This is the see-through blue face of a toy robot, lit from behind and exposed to thumbs and falls. Measured from the head's centre, the eyes lie 24 mm to either side and 1.5 up. The head's surface is turned about the ear axis and follows |x/53|^2.45 + |r/42.5|^2.45 = 1. At 24 mm ahead of the centre, its opening is two circles of radius 19.85 round the eyes, joined by a waist 24.5 high with arcs of radius 21.85; it narrows forward by 1° a side. Four screw bosses inside the head, 18 to either side at heights 24 and −21, have their faces 25.4 ahead. A reflector plate closes the back at 24 ahead, with dishes of radius 13 round the eyes that reach 32 ahead. Yearly need: 100,000.

Clear, coloured and tough together point to polycarbonate, moulded between polished mould halves. The visor is a shallow tub, 1.4 mm thick at its front and sides, put in from behind so that no fixing shows.

Its sides taper by the same 1° as the opening and keep about 0.15 mm clear all round. The front follows the head's curve and stands 0.7 mm proud of it. A bead 1 mm wide and 0.35 high rings each eye at 29.4 mm diameter. Four tabs, 1.4 mm thick with 2.6 mm holes, reach out above and below the eyes to the bosses, where the reflector's screws hold them too. The mould parts at these tabs, and the gate sits on the rim, hidden inside the head.

The model, in CadQuery:

```python
"""Visor."""

import math
import cadquery as cq

RELIEF = 0.35  # depth of the lines and height of the beads on the skin
CLEARANCE_D = 2.6
HEAD_R, HEAD_HALF, HEAD_FULLNESS, HEAD_END = 42.5, 53, 2.45, 51
EYE_X, EYE_Z, EYE_R, BRIDGE_R = 24, 1.5, 19.7, 22
VISOR_BACK, VISOR_PROUD, LENS_WALL = -24, 0.7, 1.4
EYE_RIM_R = 14.7
EYE_RIM_WIDTH = 1
VISOR_SCREW_X, VISOR_SCREW_Z = 18, 22.5  # over and under each eye
VISOR_SCREWS = [(s * VISOR_SCREW_X, EYE_Z + t * VISOR_SCREW_Z) for s in (1, -1) for t in (1, -1)]
TAB_WIDTH = 8


def head_skin(inset=0):
    """The oval of the head, turned about the ear axis."""
    profile, last = [], math.acos((HEAD_END / HEAD_HALF) ** (HEAD_FULLNESS / 2))
    for k in range(25):
        turn = last + (math.pi - 2 * last) * k / 24
        c, s = math.cos(turn), math.sin(turn)
        x, r = math.copysign(abs(c) ** (2 / HEAD_FULLNESS), c), s ** (2 / HEAD_FULLNESS)
        normal = cq.Vector(math.copysign(abs(x) ** (HEAD_FULLNESS - 1), x) / HEAD_HALF, r ** (HEAD_FULLNESS - 1) / HEAD_R).normalized()
        point = cq.Vector(x * HEAD_HALF, r * HEAD_R) - normal * inset
        profile.append((point.x, point.y))
    return (
        cq.Workplane("XY")
        .moveTo(*profile[0])
        .spline(profile[1:], includeCurrent=True)
        .lineTo(profile[-1][0], 0)
        .lineTo(profile[0][0], 0)
        .close()
        .revolve(360, (0, 0, 0), (1, 0, 0))
    )


def visor_outline(workplane, grow):
    """Two eye circles joined by a waist."""
    rise = math.sqrt((EYE_R + BRIDGE_R) ** 2 - EYE_X ** 2)
    share = (EYE_R + grow) / (EYE_R + BRIDGE_R)
    x, z = EYE_X * (1 - share), rise * share
    side, waist = EYE_X + EYE_R + grow, rise - BRIDGE_R + grow
    return (
        workplane.moveTo(x, EYE_Z + z)
        .threePointArc((side, EYE_Z), (x, EYE_Z - z))
        .threePointArc((0, EYE_Z - waist), (-x, EYE_Z - z))
        .threePointArc((-side, EYE_Z), (-x, EYE_Z + z))
        .threePointArc((0, EYE_Z + waist), (x, EYE_Z + z))
        .close()
    )


def tub(grow, back, depth=26):
    """The visor outline drawn forward from y = back, with draft."""
    return visor_outline(cq.Workplane("XZ", origin=(0, back, 0)), grow).extrude(depth, taper=1)


def visor_tabs():
    return (
        cq.Workplane("XZ", origin=(0, VISOR_BACK, 0))
        .pushPoints([(VISOR_SCREW_X, EYE_Z), (-VISOR_SCREW_X, EYE_Z)])
        .slot2D(2 * VISOR_SCREW_Z + TAB_WIDTH - 1, TAB_WIDTH - 1, 90)
        .pushPoints(VISOR_SCREWS)
        .circle(CLEARANCE_D / 2)
        .extrude(LENS_WALL)
    )


room = tub(-LENS_WALL, VISOR_BACK + 1).intersect(head_skin(LENS_WALL - VISOR_PROUD))

# a bead round each eye
rims = (
    cq.Workplane("XZ", origin=(0, VISOR_BACK, 0))
    .pushPoints([(EYE_X, EYE_Z), (-EYE_X, EYE_Z)])
    .circle(EYE_RIM_R)
    .circle(EYE_RIM_R - EYE_RIM_WIDTH)
    .extrude(HEAD_R)
    .intersect(head_skin(-VISOR_PROUD - RELIEF))
)

visor = (
    tub(0, VISOR_BACK)
    .intersect(head_skin(-VISOR_PROUD))
    .union(rims)
    .union(visor_tabs())
    .cut(room)
)

result = visor
```
